- Closes a service window in the back of a hollow beam. The beam has two such windows: behind one lies a stepper motor, which must lose heat, and behind the other only cables. One part serves both.
- Datum: window centre. The window is 66 high and 60 wide.
- M3 threads in the beam wall at 37 either side, 28 above and 16 below.
- The beam's lower edge is 38 below the datum, its upper edge 62 above.
- The motor's rear is 6 inside the beam's back face.
- No load beyond a hand's touch. Only 24 V inside.
- Opened by dealers with a screwdriver.
- Two per machine, 600 a year.

The beam's lower edge limits this cover: a height of 74 overlaps the window by 4 above and below and stops 1 short of that edge. Sideways there is room, so it is 86 wide. That puts metal round the screws, whose centres are 6 from the ends.

I cut it flat from 1.52 mm DC01 and powder coat it. It lies on the outside of the beam, so the motor keeps its 6 mm of air behind the vents.

Five upright slots, 50 x 4 at 9 pitch, open about 980 mm² over the window. They stand upright so that warm air can rise along them, and they are too narrow for a finger. The four screw holes are 3.4, and the corners have a radius of 3.

CAD program (OpenSCAD, mm):

```openscad
// Beam hatch. Drawn from the window's centre: X points down, Y runs along the beam, and Z = 0 is the outer face.

$fn = 96;

CLEAR_M3 = 3.4;
SHEET = 1.52;
VENT_SIZE = [50, 4];
HATCH_SIZE = [74, 86];
HATCH_SCREWS = [for (u = [-28, 16], s = [-37, 37]) [u, s]];

module rectangle_rounded(size, r) {
    offset(r = r)
        square([size.x - 2 * r, size.y - 2 * r], center = true);
}

module slot_overall(size) {
    hull()
        for (x = [-1, 1])
            translate([x * (size.x - size.y) / 2, 0])
                circle(d = size.y);
}

module hatch() {
    linear_extrude(height = SHEET)
        difference() {
            rectangle_rounded(HATCH_SIZE, 3);
            for (p = HATCH_SCREWS)
                translate(p)
                    circle(d = CLEAR_M3);
            for (i = [-2:2])
                translate([0, 9 * i])
                    slot_overall(VENT_SIZE);
        }
}

hatch();
```
